- Distances run back along the tube axis from the tip of a fixed nose, over which a flared plastic tube is pushed. This part clamps the tube's wall onto the nose.
- The nose has a bevel 40 degrees from square, starting at 11 mm diameter at the tip.
- A male 3/4-20 UNEF thread starts 11.5 mm back with a 0.8 mm, 45 degree chamfer and ends 26.2 mm back.
- The tube is 12.7 mm outside with a 1.59 mm wall; its flare is about 16.5 mm across.
- With no tube fitted, the part must stop 0.3 mm short of the bevel.
- It is tightened to 1.2 N m by hand or with a strap spanner. At 2.6 N m it may pull 1,190 N.
- It meets fumes and splashes of acids (HF, HCl, H2SO4), ammonia solution and hydrogen peroxide, never the liquid stream, at up to 100 C.
- 20,000 are needed a year.

Out of the liquid stream, strength and cost count for more than purity, so I choose PVDF, injection moulded on an unscrewing core. Alkali is its weak side and can crack it under stress, so the grade must be one that its maker lists for ammonia solution at 100 C.

A 13 mm hole passes the tube with 0.3 mm of play. Its inner rim is a 40 degree cone out to 15.4 mm, parallel to the bevel, so the wall is clamped between two faces and not on an edge. The flare sits in a 17.5 mm chamber, just under the thread's minor diameter, so the core can withdraw.

The thread is 10.7 mm long and ends in a 45 degree cone. That cone lands on the male thread's chamfer and keeps the seat 0.3 mm off a bare nose.

The wall over the thread is 2.3 mm: 1,190 N on about 150 mm² is 8 MPa, against a yield near 50 at room temperature and about 20 at 100 C, so the wall holds hot too, with a factor of about 2.5. The end wall is 4.5 mm at the hole.

Nine ribs, 1.1 mm high, give grip and hold the nut while the core unscrews. The outside drafts 1 degree each way from a seam 6.5 mm from the open end.

The model, in CadQuery:

```python
"""Nut. Origin in the open end; the tube leaves along +Z, and one rib lies on +X."""

from math import cos, radians, tan
import cadquery as cq

NUT_END = 53.3  # to the nut's end face; this and NOSE_TIP count forward from a point 46.4 mm behind the nose's tip
CORE_DRAFT = 0.5  # of the bores and the nose
THREAD_D = 19.05  # on both pieces; the tools form it with the play of class 2A/2B
THREAD_CHAMFER = 0.8
NOSE_TIP = 46.4
NOSE_L = 11.5
TIP_D = 11  # where the sealing bevel begins
SEAT_ANGLE = 40  # of that bevel and of the nut's seat, from the end face
NUT_L = 27
SEAM_AT = 6.5
NUT_DRAFT = 1
BARREL_D = 23.8  # at the seam
RIB_D = 26  # at the seam
RIBS = 9
RIB_W = 4.5  # at its root
RIB_FLANK = 15
RIB_ROUND = 0.3
END_SLOPE = 35  # of both end chamfers
END_FACE_D = 21.6
MOUTH_FACE_D = 22.2
MOUTH_CHAMFER = 0.4
CHAMBER_D = 17.5  # takes the flare
HOLE_D = 13  # passes 1/2 in tube
HOLE_L = 4.5
SEAT_D = 15.4  # a cone from the hole outward, which faces the bevel through the tube's wall
STOP_GAP = 0.3  # between seat and bevel when the nut is run home without a tube
SLOPE = tan(radians(CORE_DRAFT))
SEAT_SLOPE = tan(radians(SEAT_ANGLE))
SHOULDER_AT = NOSE_TIP - NOSE_L
CLAMP_R = HOLE_D / 2 + HOLE_L * SLOPE
NUT_AT = NUT_END - NUT_L
SEAT_APART = NUT_END - HOLE_L - NOSE_TIP + (CLAMP_R - TIP_D / 2) * SEAT_SLOPE
TRAVEL_ON = SEAT_APART - STOP_GAP / cos(radians(SEAT_ANGLE))
TRAVEL_OFF = SHOULDER_AT - NUT_AT
NUT_THREAD_L = TRAVEL_OFF + TRAVEL_ON - THREAD_CHAMFER


def make_nut_bore():
    """Thread, stop, flare chamber, seat and tube hole."""
    thread_r, chamber_r = THREAD_D / 2, CHAMBER_D / 2
    hole_z = NUT_L - HOLE_L
    wall_z = hole_z - (SEAT_D / 2 - CLAMP_R) * SEAT_SLOPE
    return (
        cq.Workplane("XZ")
        .polyline([
            (0, 0), (thread_r + MOUTH_CHAMFER, 0), (thread_r, MOUTH_CHAMFER), (thread_r, NUT_THREAD_L),
            (chamber_r, NUT_THREAD_L + thread_r - chamber_r),
            (chamber_r - (wall_z - NUT_THREAD_L) * SLOPE, wall_z),
            (SEAT_D / 2, wall_z), (CLAMP_R, hole_z), (HOLE_D / 2, NUT_L), (0, NUT_L),
        ])
        .close()
        .revolve(360, (0, 0, 0), (0, 1, 0))
    )


length = NUT_L - SEAM_AT
fall = length * tan(radians(NUT_DRAFT))
overlap = RIB_D - BARREL_D  # ribs and chamfers are drawn past what trims them

# Ribs and barrel, drafted both ways from the mould seam
ribs = (
    cq.Sketch()
    .parray(BARREL_D / 2, 0, 360, RIBS)
    .trapezoid(RIB_W + 2 * overlap * tan(radians(RIB_FLANK)), 2 * overlap, 90 - RIB_FLANK, angle=-90)
)
rib_cone = cq.Workplane(
    obj=cq.Solid.makeCone(RIB_D / 2, RIB_D / 2 - fall, length, pnt=cq.Vector(0, 0, SEAM_AT))
).rotate((0, 0, 0), (0, 0, 1), 180)
barrel = cq.Workplane(
    obj=cq.Solid.makeCone(BARREL_D / 2, BARREL_D / 2 - fall, length, pnt=cq.Vector(0, 0, SEAM_AT))
)
nut = (
    cq.Workplane("XY", origin=(0, 0, SEAM_AT))
    .placeSketch(ribs)
    .extrude(length, taper=NUT_DRAFT)
    .intersect(rib_cone)
    .union(barrel)
)
nut = nut.edges().filter(lambda edge: edge.Length() > length / 2).fillet(RIB_ROUND)
nut = nut.mirror("XY", (0, 0, SEAM_AT), union=True)

# Chamfers across both ends
rise = 2 * overlap * tan(radians(END_SLOPE))
ends = (
    cq.Workplane("XZ")
    .polyline([
        (0, 0), (MOUTH_FACE_D / 2, 0), (MOUTH_FACE_D / 2 + 2 * overlap, rise),
        (END_FACE_D / 2 + 2 * overlap, NUT_L - rise), (END_FACE_D / 2, NUT_L), (0, NUT_L),
    ])
    .close()
    .revolve(360, (0, 0, 0), (0, 1, 0))
)

result = nut.intersect(ends).cut(make_nut_bore())
```
